- Balances a robot's forearm: at least 350 N m about the elbow axis with the forearm level.
- Datum: the forearm's centre line, straight above the elbow axis, which lies 45 mm lower. The mounting face is 212 mm behind it.
- On that face: M20 threads 286 mm above and below the centre line, and 10 mm pins 30 mm to the left at 278 mm above and below.
- Three motors stand on the same face: together 150 mm wide and 486 mm high, reaching 230 mm back, with sockets that stand out to 103 mm on the left of the centre line. They must draw out rearward with the weight in place.
- Their plugs and leads need the left side free for 190 mm behind the face, out to 180 mm.
- Room: 115 mm to the right and 300 mm to the left of the centre line, and within 690 mm of the elbow axis.
- It is lifted on by crane. 600 a year.

Mass is wanted in an awkward space, so grey iron in a sand mould suits: it is dense, and a core forms the opening round the motors.

The weight is a C. Two horns run forward above and below the motors to the mounting face, and a wall on the left joins them. That wall begins 202 mm behind the face, which leaves the leads free. The window is 532 mm high and open to the rear, so the motors pass straight out.

The walls are some 60 mm thick at their middles. That gives an estimated 93 kg, with its centre 440 mm behind the elbow: 93 × 9.81 × 0.44 = 400 N m, to be confirmed on the scales.

One M20 bolt clamps 88 mm of iron in each horn. A 44 mm groove leads to its head from behind. Only the horn faces and the lifting thread's seat are milled. An M12 lifting thread sits above the centre of mass, so the weight hangs level. The cast top slopes 5° there, and on it the eye bolt's 30 mm collar would bear on one edge only, with about 3 mm of air under the other. So the thread has a spot face 35 mm across, 344 mm above the centre line. That is over 1 mm below the lowest skin within it, so it cleans up even where a casting comes out a little low. Thick walls may hide voids, so the first castings should be X-rayed.

CAD program (CadQuery, mm):

```python
"""Counterweight."""

import math
import cadquery as cq

STOCK = 4
DRAFT = 1.5
FOREARM_BACK = -212
WEIGHT_ROWS = [(-604, 196, 216, 30, 2), (-598, 160, 242, 110, 2.4), (-580, 96, 256, 200, 3), (-552, 10, 262, 278, 3.4), (-520, -66, 264, 328, 3.6), (-485, -88, 265, 346, 3.7),
               (-450, -92, 262, 350, 3.7), (-410, -92, 240, 348, 3.8), (-310, -80, 146, 333, 4.5), (-208, -62, 62, 312, 5)]  # x, right, left, half height, fullness
WEIGHT_ROOM = [(-572, 150, 190, 150, 3), (-545, 60, 202, 226, 3.4), (-500, -20, 207, 282, 3.6), (-450, -30, 202, 292, 3.7), (-410, -30, 172, 290, 3.8), (-320, -20, 100, 262, 4)]
WINDOW_HALF, WEIGHT_BOLT, WEIGHT_SEAT = 266, 286, -300
WEIGHT_EYE, WEIGHT_TOP = (-440, 135), 344  # over its centre of mass, and low enough for the spot face to clean up


def taper(height):
    return abs(height) * math.tan(math.radians(DRAFT))


def section(x, y0, y1, half, fullness):
    """A full oval across X, from y0 to y1 and half high each way; both halves lean in from z = 0 by the draft."""
    y, wide, lean, edges = (y0 + y1) / 2, (y1 - y0) / 2, min(taper(half), 0.3 * (y1 - y0)), []
    for high in (half, -half):
        turns = [k * math.pi / 400 for k in range(401)]
        rise = [abs(math.sin(t)) ** (2 / fullness) if 0 < k < 400 else 0 for k, t in enumerate(turns)]
        fine = [cq.Vector(x, y + (wide - lean * r) * math.copysign(abs(math.cos(t)) ** (2 / fullness), math.cos(t)), high * r) for t, r in zip(turns, rise)]
        run = [0]
        for a, b in zip(fine, fine[1:]):
            run.append(run[-1] + (b - a).Length)
        points = [fine[0]]
        for k in range(1, 16):
            s = run[-1] * k / 16
            i = sum(r <= s for r in run) - 1
            points.append(fine[i] + (fine[i + 1] - fine[i]) * ((s - run[i]) / (run[i + 1] - run[i])))
        points.append(fine[-1])
        ways = [cq.Vector(0, -lean, way * high).normalized() * (run[-1] / 16) for way in (1, -1)]
        edges.append(cq.Edge.makeSpline(points, tangents=ways, parameters=list(range(17)), scale=False))
    return cq.Wire.assembleEdges(edges)


def even(rows, count=24):
    """Rows at even steps, on curves that pass through the given ones and never overshoot them."""
    steps = [math.hypot(b[0] - a[0], max(abs(v - u) for u, v in zip(a[1:4], b[1:4]))) for a, b in zip(rows, rows[1:])]
    rates = [[(v - u) / h for u, v in zip(a, b)] for a, b, h in zip(rows, rows[1:], steps)]
    slopes = [rates[0], *([2 * p * q / (p + q) if p * q > 0 else 0 for p, q in zip(a, b)] for a, b in zip(rates, rates[1:])), rates[-1]]
    out = []
    for i in range(count):
        s, k = i * sum(steps) / (count - 1), 0
        while k < len(steps) - 1 and s > steps[k]:
            s, k = s - steps[k], k + 1
        t, h = s / steps[k], steps[k]
        out.append([(1 + 2 * t) * (1 - t) ** 2 * a + t * (1 - t) ** 2 * h * p + t * t * (3 - 2 * t) * b + t * t * (t - 1) * h * q
                    for a, b, p, q in zip(rows[k], rows[k + 1], slopes[k], slopes[k + 1])])
    return out


def flowing(rows):
    """A smooth solid along X through rows (x, from, to, half, fullness)."""
    return cq.Workplane(obj=cq.Solid.makeLoft([section(*row) for row in even(rows)]))


def drilled(plane, origin, profile):
    """A hole's tool, from its profile (radius, height) about the plane's second axis."""
    return cq.Workplane(plane, origin=origin).polyline(profile).close().revolve(360, (0, 0, 0), (0, 1, 0))


def drill_tip(radius, deep):
    """Where the point of a 140 degree drill ends."""
    return (0, -deep - radius / math.tan(math.radians(70)))


WEIGHT_BOLTS = [(0, WEIGHT_BOLT), (0, -WEIGHT_BOLT)]
WEIGHT_DOWELS = [(30, WEIGHT_BOLT - 8), (30, 8 - WEIGHT_BOLT)]
WINDOW = [(-180, -130), (-180, 310), (-414, 310), (-414, 166), (-640, 208), (-640, -130)]


def weight_casting():
    """A loop round the motors, with a groove in each horn that leads to its bolt."""
    window = (
        cq.Workplane("XY", origin=(0, 0, -WINDOW_HALF))
        .polyline(WINDOW).close()
        .extrude(2 * WINDOW_HALF)
        .edges(cq.selectors.NearestToPointSelector((-414, 166, 0))).fillet(24)
        .faces("|Z").edges().fillet(16)
    )
    blank = flowing(WEIGHT_ROWS)
    skins = [blank.val().Shells()[0], window.val().Shells()[0]]

    def on_rim(edge):
        """Whether the window breaks through the outer skin along this edge, short of the horn faces."""
        middle = edge.positionAt(0.5)
        point = cq.Vertex.makeVertex(*middle.toTuple())
        return middle.x < FOREARM_BACK and all(point.distance(skin) < 0.01 for skin in skins)

    groove = (
        cq.Workplane("YZ", origin=(-640, 0, 0))
        .rect(44, 2 * WEIGHT_BOLT + 44)
        .extrude(WEIGHT_SEAT + 640)
        .edges("|X").fillet(21)
    )
    return blank.cut(window).edges().filter(on_rim).fillet(10).cut(flowing(WEIGHT_ROOM)).cut(groove)


weight = weight_casting()

# horn faces
weight = weight.cut(
    cq.Workplane("YZ", origin=(FOREARM_BACK, 0, 0)).pushPoints(WEIGHT_BOLTS).rect(140, 70).extrude(STOCK + 1)
)

# dowels
for y, z in WEIGHT_DOWELS:
    weight = weight.cut(drilled("YX", (FOREARM_BACK, y, z), [
        (0, 0.5), (5.05, 0.5), (5.05, -16), (4.95, -16), (4.95, -18), drill_tip(4.95, 18),
    ]))

# bolts
weight = weight.cut(
    cq.Workplane("YZ", origin=(WEIGHT_SEAT - 0.5, 0, 0))
    .pushPoints(WEIGHT_BOLTS)
    .circle(22 / 2)
    .extrude(FOREARM_BACK - WEIGHT_SEAT + 1)
)

# lifting thread, M12: the cast top slopes, and the eye bolt's collar needs a flat seat
weight = weight.cut(drilled("XZ", (*WEIGHT_EYE, WEIGHT_TOP), [
    (0, 7), (17.5, 7), (17.5, 0), (6, 0), (6, -24), (5.1, -24), (5.1, -29.25), drill_tip(5.1, 29.25),
]))

result = weight
```
